A cooking machine stores four seasoning canisters low in the front of its control cabinet. This part keeps leaks from the mains electrics and carries the pumps. Distances run from the right-hand wall (x), the front sheet's inner face (y) and the floor (z), in mm.

- Canisters: y 21 to 186, dip tubes up to z 270; lifted 30 to come out.
- Four pumps, 0.24 kg each, at x 82.5, 146.5, 210.5 and 274.5, y 123.5. Motors 32 across point up. Inlets reach 37 below the mounting face. Two 3.5 tapping screws, 48 apart.
- In line with each pump, at y 58.5, a hose grommet for a 16 hole. A grommet for a 30 hole at x 28.5, y 58.5.
- Door catch: two 2.9 tapping screws 35 apart, centred at x 280.5, y 22.
- A removable side cover at x 347; electrics from y 203.
- A splash wall stands on top at y 187 to 188.5.
- The part is welded to the floor and to the right-hand wall.
- Wet, salty, washed often. 200 a year.

The part must be a wall behind the canisters and a roof over them, with no seam where liquid collects. One sheet with a single 90° bend does both. It is 1.5 mm 304 stainless, laser-cut and folded, which stands salty splashes that are washed off and needs no tooling of its own.

The upright's front face stands at y 192, 6 mm behind the canisters. The shelf's top is at z 391.5. Pump inlets then end at 391.5 − 1.5 − 37 = 353, which is 83 mm above the dip tubes. That leaves room for a short hose and the 30 mm lift.

The sheet is 343.5 mm wide and stops about 4 mm short of the side cover. As drawn, nothing closes that slot, which runs up the whole upright, and a leak can reach the mains electrics through it. Before any machine is built, the side cover's designer must therefore add a strip of soft closed-cell EPDM foam, 6 mm thick and 15 mm wide, stuck inside the cover and centred at y 190, opposite the edges of both the upright and the splash wall, which stops equally short. It runs from 1.5 mm below the floor's top, past the shelf, up to the flange under the roof to which the cover is screwed; if it ended at the shelf, a leak there could run over its end and round the splash wall. The cover squeezes it to about 4 mm near its screws. Between them the cover gives a little, and the foam, 2 mm thicker than the slot, follows it. Motor holes are 33 mm, 1 mm over the motors. Pump screws get 2.7 mm pilot holes and catch screws 2.2 mm, so no nuts are needed from above. All holes are cut in the flat blank before folding.

The model, in build123d:

```python
"""Partition.

Here x runs to the right, and the right-hand wall's face lies at x = -356.5.
The front sheet's inner face lies at y = 1.5, and the cabinet's floor at z = 160.5.
"""

import math
from build123d import *

SHEET = 1.5
BAY = 355
CABINET_W = 350
LEFT = -BAY - CABINET_W
SHROUD_PILOT = 2.7


def spread(first, last, count):
    return [first + (last - first) * k / (count - 1) for k in range(count)]


def beside(path, gap):
    """The corners of an open path, moved by gap to its left."""
    points = [Vector(*p) for p in path]
    normals = [Vector(0, 0, 1).cross(b - a).normalized() for a, b in zip(points, points[1:])]
    pairs = zip([normals[0], *normals], [*normals, normals[-1]])
    return [tuple(p + (m + n) * (gap / (1 + m.dot(n))))[:2] for p, (m, n) in zip(points, pairs)]


def turns(path):
    """The angle by which a path turns left at each of its inner corners."""
    ways = [math.atan2(b[1] - a[1], b[0] - a[0]) for a, b in zip(path, path[1:])]
    return [(math.degrees(b - a) + 180) % 360 - 180 for a, b in zip(ways, ways[1:])]


def bent_section(path, t, radii=None):
    """Sheet t thick on the left of path. The inside radius of each corner is t, or as listed."""
    radii = radii or [t] * (len(path) - 2)
    back, left = beside(path, t), [a > 0 for a in turns(path)]
    with BuildSketch() as section:
        with BuildLine():
            FilletPolyline(*path, radius=[r + t * k for r, k in zip(radii, left)])
            FilletPolyline(*back, radius=[r + t * (not k) for r, k in zip(radii, left)])
            Line(path[0], back[0])
            Line(path[-1], back[-1])
        make_face()
    return section.sketch


TUBE = 40
FRAME_Z = 119  # underside of the base rails, above the ground
DECK_Z = FRAME_Z + TUBE
RAIL_X0 = LEFT + 5  # the sheet's left edge; a foam strip, still to be added inside the side cover, has to close the slot beyond it
WALL_X = BAY + SHEET  # the right-hand wall's face lies at x = -WALL_X
CABINET_MID = -BAY - CABINET_W / 2 - 5  # middle of the door
PORT_D = 30  # holes for grommets
FLOOR_Z = DECK_Z + SHEET
STORE_Y, STORE_Z = 195, 552  # seasoning store behind the door
PUMP_X, PUMP_Y, PUMP_HOLE, PUMP_SCREWS = spread(CABINET_MID - 96, CABINET_MID + 96, 4), 125, 33, 48
RISER_Y, RISER_D, WATER_RISER = 60, 16, (-385, 60)
CATCH_X, CATCH_Y, CATCH_SCREWS = CABINET_MID - 102, 16, 35

with BuildPart() as partition:
    section = bent_section([(STORE_Y, FLOOR_Z), (STORE_Y, STORE_Z), (SHEET, STORE_Z)], SHEET)
    extrude(Plane.YZ.offset(RAIL_X0) * section, amount=-WALL_X - RAIL_X0, dir=(1, 0, 0))
    with BuildSketch(Plane.XY.offset(STORE_Z)):
        with Locations(*[(x, PUMP_Y) for x in PUMP_X]):
            Circle(PUMP_HOLE / 2)
            with GridLocations(PUMP_SCREWS, 0, 2, 1):
                Circle(SHROUD_PILOT / 2)
        with Locations(*[(x, RISER_Y) for x in PUMP_X]):
            Circle(RISER_D / 2)
        with Locations(WATER_RISER):
            Circle(PORT_D / 2)
        with Locations((CATCH_X, CATCH_Y + 7.4)):
            with GridLocations(CATCH_SCREWS, 0, 2, 1):
                Circle(1.1)
    extrude(amount=-SHEET, mode=Mode.SUBTRACT)

result = partition.part
```
